Design the block on the front end of a clamp shaft on a stretcher carrier. The shaft is a steel tube, 25.4 mm outside, with a 5 mm cross hole 12 mm from its end. The block closes the tube against mud, and gives a hand or a spanner a hold for turning the shaft while the clamp jaws are lined up and pinned on, at up to 10 N·m. A spring pin 30 mm long fixes it, and must not stick out, since sleeves and straps pass close by. It stays outdoors. 400 pieces a year.

To turn a round tube by hand you want flats, so the block is square: 31.75 mm across, which also takes a 32 mm spanner. I mill it from 6061 aluminium, which is quick to cut at this number and doesn't rust where the coating is knocked off.

A blind bore of 25.7 mm, 24 mm deep, slips over the tube with 0.3 mm of play. The remaining 6 mm closes the end and stops the tube, which puts the two cross holes in line at 12 mm without measuring. The 30 mm pin ends inside the 31.75 mm width on both sides.

At the middle of each flat the wall is 3 mm. The 10 N·m makes about 390 N on each end of the pin. It reaches 2.15 mm into the wall, but its chamfer takes up to 1.1 mm of that, and over the 5 × 1.05 mm where it bears that is 74 MPa. 6061-T6 yields at 240 MPa or more, so the thin wall is no worry. The long edges are rounded to 4 mm so that they don't cut hands or straps.

The part in build123d (millimetres):

```python
"""Rail grip."""

from build123d import *

GRIP = 31.75
GRIP_L = 30
GRIP_DEPTH = 24
GRIP_R = 4
GRIP_BORE = 25.7
PIN_D = 5
UPRIGHT = (Align.CENTER, Align.CENTER, Align.MIN)


def boss(diameter, start, end, places=((0, 0),), plane=Plane.XY, mode=Mode.ADD):
    """Cylinders on the open part, from start to end along the plane's normal."""
    with Locations(*[plane.location * Pos(x, y, min(start, end)) for x, y in places]):
        Cylinder(diameter / 2, abs(end - start), align=UPRIGHT, mode=mode)


def bore(diameter, start, end, places=((0, 0),), plane=Plane.XY):
    boss(diameter, start, end, places, plane, Mode.SUBTRACT)


def block(width, length, start, end, radius=0, places=((0, 0),), plane=Plane.XY, mode=Mode.ADD):
    """Blocks or pockets with rounded corners on the open part."""
    with BuildSketch(plane.offset(start), mode=Mode.PRIVATE) as shape:
        with Locations(*places):
            RectangleRounded(width, length, radius) if radius else Rectangle(width, length)
    extrude(shape.sketch, amount=end - start, mode=mode)


with BuildPart() as grip:
    block(GRIP, GRIP, GRIP_DEPTH - GRIP_L, GRIP_DEPTH, GRIP_R)
    bore(GRIP_BORE, 0, GRIP_DEPTH)
    bore(PIN_D, -GRIP, GRIP, [(0, GRIP_DEPTH / 2)], Plane.YZ)

result = grip.part
```
